On each side of a delivery robot's chassis a plate joins two lower posts to two upper ones that carry the tower. Left and right should be the same piece; 3,000 a year.

x outward from the robot's middle, y rearward. The lower posts are at (76, −85) and (100, 92), the upper ones at (140, ±92), all with M8 screws. Each upper post brings 330 N, jolts included. A rubber stop for the wheel suspension, with an M5 stud 6 mm long, hangs at (108, 8) and pushes up with 450 N.

Straps for the outer skin take M4 at (181.5, ±31.5) and (181.2, ±47.5). A connector stands on M4 at (176, ±20). A 6 mm power lead climbs past at (128, 49). The skin's inner face is at about x 206.

All of this lies in one plane, so it is a flat plate, laser-cut from 5052-H32 and then tapped. It is 6 mm thick, the length of the stop's stud. The taps go right through, so the same plate turned over serves the other side.

It spans x 88 to 190 and y ±106, with an ear reaching in to x 61 for the front post. The ear is the weak place: 330 N at 64 mm gives 21 N·m over 37 mm of width beside the hole, about 95 MPa, half of what the alloy yields at.

A window of 48 x 80 mm lets the lead through and takes off some 60 g. It leaves a strip 28 mm wide beside the rubber stop. Even if that strip alone took the stop's 450 N, it would see about 144 MPa. Outer corners are rounded to 10 mm.

CAD program (CadQuery, mm):

```python
"""Bridge."""

import math
import cadquery as cq

SIDES = (1, -1)  # right, left
CLEAR = {3: 3.4, 4: 4.5, 5: 5.5, 6: 6.6, 8: 9}  # ISO 273 clearance holes
HALF_W, HALF_D, CORNER_R, BULGE = 210, 245, 65, 3
CORNER_X, CORNER_Y = HALF_W - BULGE - CORNER_R, HALF_D - CORNER_R
SIDE_SCREW_Y = 12
PIVOT_Y = -85
PIVOT_POST_X = 76
CARRIER_X = (93, 123)
BUMP_STOP_Y = 8
BRIDGE_Z, BRIDGE_T, BRIDGE_X, BRIDGE_HALF, BRIDGE_EAR, BRIDGE_WINDOW_Y = 168, 6, (88, 190), 106, (61, -60), (-18, 62)
BRIDGE_TOP = BRIDGE_Z + BRIDGE_T
BASE_POST = (100, 92)
BODY_POST = (140, 92)
STRAP_T = 3
STRAP_HOLES = ((-28, 20), (-28, 36))
TRUNK_X = 176
TRUNK_Y = 0
TOWER_PLUG_EAR = 20


def tan(degrees):
    return math.tan(math.radians(degrees))


SIDE_LEAN = math.degrees(math.acos(CORNER_R / math.hypot(HALF_W - CORNER_X, CORNER_Y)) - math.atan2(CORNER_Y, HALF_W - CORNER_X))
BASE_SIDE = cq.Location((HALF_W - SIDE_SCREW_Y * tan(SIDE_LEAN), SIDE_SCREW_Y, 0), (0, 0, 1), SIDE_LEAN)  # on the skin, at the right side screws


def on_side(s, point, end=1):
    """A point given from the screws in the side of the outer skin's rear half, or with end = -1 of its front half, on side s."""
    x, y, z = (BASE_SIDE * cq.Location(point)).toTuple()[0]
    return s * x, end * y, z


PIVOT_POSTS = [(s * PIVOT_POST_X, PIVOT_Y) for s in SIDES]
CARRIER_WEB = sum(CARRIER_X) / 2


def strap_screws(s):
    return [on_side(s, (x, y, BRIDGE_TOP + STRAP_T), end) for end in SIDES for x, y in STRAP_HOLES]


TOWER_EARS = [(TRUNK_X, TRUNK_Y + e * TOWER_PLUG_EAR) for e in SIDES]
BRIDGE_TAPS = [*((x, y) for x, y, _ in strap_screws(1)), *TOWER_EARS]

(inner, outer), (ear_x, ear_y), (near, far) = BRIDGE_X, BRIDGE_EAR, BRIDGE_WINDOW_Y
window = (
    cq.Workplane("XY", origin=(BODY_POST[0], (near + far) / 2, BRIDGE_Z))
    .rect(48, far - near)
    .extrude(BRIDGE_T)
    .edges("|Z")
    .fillet(12)
)
result = (
    cq.Workplane("XY", origin=(0, 0, BRIDGE_Z))
    .polyline([(ear_x, -BRIDGE_HALF), (outer, -BRIDGE_HALF), (outer, BRIDGE_HALF), (inner, BRIDGE_HALF), (inner, ear_y), (ear_x, ear_y)])
    .close()
    .extrude(BRIDGE_T)
    .edges("|Z")
    .fillet(10)
    .cut(window)
    .faces(">Z")
    .workplane(origin=(0, 0, BRIDGE_TOP))
    .pushPoints([PIVOT_POSTS[0], BASE_POST, *((BODY_POST[0], e * BODY_POST[1]) for e in SIDES)])
    .hole(CLEAR[8])
    .pushPoints(BRIDGE_TAPS)
    .hole(4)
    .pushPoints([(CARRIER_WEB, BUMP_STOP_Y)])
    .hole(5)
)
```
